This hatch closes the underside of a drone's fuselage round a camera turret, and comes off for service. Positions in mm: x from the centre plane, y aft of the nose, z above the floor.

- It continues the hull's outer surface. Half width/keel/crown: 132/152/404 at y 450, 121/153/407 at 600, 103/159/397 at 750, 85/172/380 at 900; sections are rounded, and widest near z 258.
- The opening runs from y 536 to 780 and up to z 238 on both sides, with corner radii of 18. A rim lies 1.65 under the outer surface.
- One M4 hand screw on each side, at y 696, z 227.
- The turret passes through upright at x 0, y 641. It is 110 across and sways up to 4 on soft mounts.
- Suction of about 35 N in flight; rain, sun, stones.
- 150 a year.

The hatch has to match a doubly curved hull, so I form it from the same kind of sheet as a hull skin would be: ASA, vacuum formed and then trimmed. At 1.5 thick it lies flush on the rim, with 0.15 to spare.

It is one trough that wraps both flanks. Its upper edges end at z 237.5, below the hull's widest line, so it drops straight down without being spread. The outline is 0.5 smaller than the opening all round, for paint and for trimming error.

The turret's hole is 120 across. That leaves 5 on each side, against a sway of 4, so the mounts stay free to work. Water inside the hull can leave by the same gap. Two holes of 4.5 take the M4 screws; each carries about 18 N of the suction.

CAD program (build123d, mm):

```python
"""Belly hatch."""

import math
from bisect import bisect
from build123d import *

BOND = 0.15  # bond line
SKIN = 1.5
LINING = SKIN + BOND
FAR = 400  # reach of a cut that goes right through
FULLNESS, EGG, DRAFT = 2.3, 0.1, 0.05
HULL = [(4, 9, 227, 251), (30, 34, 212, 286), (70, 60, 197, 314), (130, 91, 180, 340), (220, 122, 164, 368),
        (330, 135, 155, 391), (450, 132, 152, 404), (600, 121, 153, 407), (750, 103, 159, 397), (900, 85, 172, 380),
        (1050, 67, 189, 360), (1215, 53, 208, 342), (1400, 44, 223, 324), (1600, 37, 230, 314), (1800, 34, 236, 310)]
HATCH_GAP = 0.5
BELLY_HATCH = [(536, 120, 0), (536, 238, 18), (780, 238, 18), (780, 120, 0)]
BELLY_LEVER = (696, 227)
FLOOR_Z = 196
BLADE_AERIAL, BLADE_LEAD, ARMING = (1108, 241), (1081, 277), (1000, 285)  # y, z
SPARE_LEAD = (1055, 279)
TURRET_Y = 641
TURRET_R = 55


def fair(rows, at):
    """The row at a station, on smooth curves through the given rows."""
    steps = [b[0] - a[0] for a, b in zip(rows, rows[1:])]
    k = min(max(bisect([r[0] for r in rows], at) - 1, 0), len(rows) - 2)
    t, row = (at - rows[k][0]) / steps[k], []
    for column in list(zip(*rows))[1:]:
        rates = [(b - a) / h for a, b, h in zip(column, column[1:], steps)]
        inner = [(p * g + q * h) / (h + g) for p, q, h, g in zip(rates, rates[1:], steps, steps[1:])]
        slopes = [2 * rates[0] - inner[0], *inner, 2 * rates[-1] - inner[-1]]
        a, b, p, q = column[k], column[k + 1], slopes[k] * steps[k], slopes[k + 1] * steps[k]
        row.append((1 + 2 * t) * (1 - t) ** 2 * a + t * (1 - t) ** 2 * p + t * t * (3 - 2 * t) * b + t * t * (t - 1) * q)
    return row


def spaced(a, b, count, bias=1.0):
    """Values from a to b; a bias over 1 crowds them toward a."""
    return [a + (b - a) * (k / (count - 1)) ** bias for k in range(count)]


def root_of(rising, low, high):
    """Where a rising function passes zero."""
    for _ in range(24):
        low, high = ((low + high) / 2, high) if rising((low + high) / 2) < 0 else (low, (low + high) / 2)
    return low


def spline(points):
    return Edge.make_spline(points, parameters=list(range(len(points))))


def ring(a, b=None):
    """A closed wire: one curve and its chord, or two curves that run side by side."""
    gaps = [(a @ 1, a @ 0)] if b is None else [(a @ 1, b @ 1), (b @ 0, a @ 0)]
    joins = [[Edge.make_line(p, q)] if (p - q).length > 1e-4 else [] for p, q in gaps]
    return Wire([a, *joins[0]] if b is None else [a, *joins[0], b, *joins[1]])


def hull_spot(rows, y, turn):
    """A point on the left side of an egg-section body: turn is 0 at the crown and pi at the keel."""
    half, keel, crown = fair(rows, y)
    radius = (abs(math.sin(turn)) ** FULLNESS + abs(math.cos(turn)) ** FULLNESS) ** (-1 / FULLNESS)
    s, c = radius * math.sin(turn), radius * math.cos(turn)
    return Vector(half * s * (1 - EGG * c), y, (keel + crown) / 2 + (crown - keel) / 2 * c * (1 - DRAFT * s))


def hull_normal(rows, y, turn):
    along = hull_spot(rows, y + 0.1, turn) - hull_spot(rows, y - 0.1, turn)
    return (hull_spot(rows, y, turn + 0.01) - hull_spot(rows, y, turn - 0.01)).cross(along).normalized()


def hull_inside(rows, y, turn, inset):
    """The point of the section at y that lies inset under the skin."""
    normal = hull_normal(rows, y, turn)
    across = Vector(normal.X, 0, normal.Z)
    return hull_spot(rows, y, turn) - across * (inset / across.length**2)


def hull_points(rows, y, inset=0.0, seam=0.0):
    points = [hull_inside(rows, y, turn, inset) for turn in spaced(0, math.pi, 17)]
    return [Vector(seam, y, points[0].Z), *points[1:-1], Vector(seam, y, points[-1].Z)]


def turn_at(rows, y, z, inset=0.0):
    return root_of(lambda turn: z - hull_inside(rows, y, turn, inset).Z, 0, math.pi)


def skin_plane(rows, y, turn, lift=0.0):
    """The plane that touches the skin there; its z points outward and its x aft."""
    normal = hull_normal(rows, y, turn)
    return Plane(hull_spot(rows, y, turn) + normal * lift, x_dir=Vector(0, 1, 0) - normal * normal.Y, z_dir=normal)


def both_sides(points):
    return ring(spline(points), spline([Vector(-p.X, p.Y, p.Z) for p in points]))


def post(d, z0, z1, x=0.0, y=0.0):
    return Solid.make_cylinder(d / 2, z1 - z0, Plane((x, y, z0)))


def cut(*shapes):
    add(list(shapes), mode=Mode.SUBTRACT)


def keep(*shapes):
    add(shapes[0].fuse(*shapes[1:]) if shapes[1:] else shapes[0], mode=Mode.INTERSECT)


def outline(corners, grow=0.0):
    """A face from corners (u, v, radius), grown outward."""
    with BuildSketch() as sketch:
        Polygon(*[c[:2] for c in corners], align=None)
        for u, v, radius in corners:
            if radius:
                fillet(sketch.vertices().sort_by_distance((u, v, 0))[0], radius)
        if grow:
            offset(amount=grow, kind=Kind.INTERSECTION)
    return sketch.face()


def across(face, x0=-FAR, x1=FAR):
    """A side view, drawn in y and z, carried across the aircraft."""
    return Solid.extrude(Plane.YZ.offset(x0) * face, (x1 - x0, 0, 0))


def twin(place, even="x"):
    """The same place on the right side, for a piece that is symmetric along its own axis `even`."""
    plane = Plane(place)
    origin, x, z = (Vector(-v.X, v.Y, v.Z) for v in (plane.origin, plane.x_dir, plane.z_dir))
    return Plane(origin, x_dir=-x if even == "x" else x, z_dir=-z if even == "z" else z).location


def pair(*places, even="x"):
    return [*places, *[twin(place, even) for place in places]]


BELLY_LEVER_AT, BLADE_AT, BLADE_LEAD_AT, SPARE_LEAD_AT, ARMING_AT = (
    skin_plane(HULL, y, turn_at(HULL, y, z)).location for y, z in (BELLY_LEVER, BLADE_AERIAL, BLADE_LEAD, SPARE_LEAD, ARMING))
BELLY_STATIONS = spaced(510, 806, 12)


def layer(stations, under=0.0, thick=SKIN):
    """A sheet all round the hull, so far under its outside."""
    outer, inner = (Solid.make_loft([both_sides(hull_points(HULL, y, inset)) for y in stations]) for inset in (under, under + thick))
    return outer - inner


class Panel:
    """A hatch, or the rim that is bonded under its opening. Holes: the place on the skin, and the diameter."""

    def __init__(self, stations, corners, holes, openings=(), grow=-HATCH_GAP):
        self.stations, self.corners, self.holes, self.openings, self.grow = stations, corners, holes, openings, grow
        self.under = LINING if openings else 0.0

    def build(self, *more):
        with BuildPart() as part:
            add(layer(self.stations, self.under))
            keep(across(outline(self.corners, self.grow)))
            cut(*[across(outline(opening)) for opening in self.openings], *[place * post(d, -8, 4) for place, d in self.holes], *more)
        return part.part


def holes_at(places, d):
    return [(place, d) for place in places]


BELLY_PANEL = Panel(BELLY_STATIONS, BELLY_HATCH, holes_at(pair(BELLY_LEVER_AT), 4.5))
TURRET_HOLE = 2 * TURRET_R + 10  # room to sway on its isolators

result = BELLY_PANEL.build(post(TURRET_HOLE, 0, FLOOR_Z, 0, TURRET_Y))
```
